Mount for the motor that turns a robot's arm on its fixed base through a toothed belt. Datum: the base's axis, x toward the motor.

- Four posts hang from the deck, 7 mm across flats, tapped M4 from below. They stand at x = 48.5, y = ±28 and x = 28, y = ±48.5.
- The motor hangs below with its shaft up, nominally at x = 44.5. It is 40 mm square and weighs 0.45 kg, with a pilot Ø22 × 2 and four M3 threads on a 32 mm circle, on the diagonals.
- To tension the belt, the motor must shift at least 1 mm each way along x and then stay put.
- The belt pulls with up to 60 N plus its tension, about 10 mm above the post ends.
- The casting's wall is 68 mm from the axis. A guard at the same height ends at x = 18.
- Dry interior; 300 a year.

The post ends and the motor's face are parallel and the pull is small, so a flat plate does: 3 mm 5052, laser cut in one pass, with no tool to make.

The plate moves together with the motor. Four slots for the M4 screws run along x, 4.5 mm wide with 3 mm between end centres, which gives 1.5 mm each way. The screws clamp the plate against the posts, and friction holds the tension.

A 22.3 mm hole takes the motor's pilot. At 3 mm the plate is thicker than the 2 mm pilot, so nothing stands out on top. Four 3.4 mm holes take the motor screws.

The outline is a rounded polygon, 6 mm outside the slots' end centres. That leaves 3.75 mm of metal beside each slot. At the end of its travel the rear edge is at x = 19, still 1 mm from the guard.

The model, in FreeCAD:

```python
"""J1 motor plate. Slots let it slide to tension the belt.
The origin is on the motor's axis, nominally at x = 44.5 from the base's axis; z = 0 is the underside, on the motor's face."""

import math
import FreeCAD as App
import Part
from FreeCAD import Vector

CLEAR = {2.5: 2.9, 3: 3.4, 4: 4.5, 5: 5.5}
DECK_CIRCLE = 112
POST_ANGLES = (30, 60, 300, 330)
MOTOR_PILOT = 22  # with 4 x M3 on 32, as on 42 mm brushless motors
MOTOR_CIRCLE = 32
MOTOR_THREAD = 3
MOTOR_ANGLES = (45, 135, 225, 315)
J1_CENTRES = 44.5
PLATE_T = 3
PLATE_SLOT = 3


def around(circle, angles):
    return [Vector(circle / 2 * math.cos(math.radians(a)), circle / 2 * math.sin(math.radians(a)), 0) for a in angles]


def plate_outline(ears, margin=0):
    """A motor plate: a rounded polygon over the motor's screws and over its own slots."""
    along = Vector(PLATE_SLOT / 2, 0, 0)
    corners = [p for ear in ears for p in (ear + along, ear - along)] + around(MOTOR_CIRCLE + MOTOR_THREAD - 1, MOTOR_ANGLES)
    corners.sort(key=lambda p: math.atan2(p.y, p.x))
    while hollow := [k for k, p in enumerate(corners) if (p - corners[k - 1]).cross(corners[(k + 1) % len(corners)] - p).z < 0.01]:
        del corners[hollow[0]]
    return Part.Face(Part.makePolygon(corners + corners[:1])).makeOffset2D(4 + margin)


def slot(centre, length, width):
    """A slot along x through the plate; length is between the centres of its ends."""
    x, r = length / 2, width / 2
    a, b, c, d = [centre + Vector(*p) for p in ((-x, -r, 0), (x, -r, 0), (x, r, 0), (-x, r, 0))]
    wire = Part.Wire([
        Part.LineSegment(a, b).toShape(),
        Part.Arc(b, centre + Vector(x + r, 0, 0), c).toShape(),
        Part.LineSegment(c, d).toShape(),
        Part.Arc(d, centre + Vector(-x - r, 0, 0), a).toShape(),
    ])
    return Part.Face(wire).extrude(Vector(0, 0, PLATE_T))


J1_EARS = [p - Vector(J1_CENTRES, 0, 0) for p in around(DECK_CIRCLE, POST_ANGLES)]
thread = 4  # screws in the slots

plate = plate_outline(J1_EARS, 2 * (thread - 3)).extrude(Vector(0, 0, PLATE_T))
holes = [Part.makeCylinder(MOTOR_PILOT / 2 + 0.15, PLATE_T)]
holes += [Part.makeCylinder(CLEAR[MOTOR_THREAD] / 2, PLATE_T, p) for p in around(MOTOR_CIRCLE, MOTOR_ANGLES)]
holes += [slot(ear, PLATE_SLOT, CLEAR[thread]) for ear in J1_EARS]
plate = plate.cut(holes)

result = plate
Part.show(result)
```
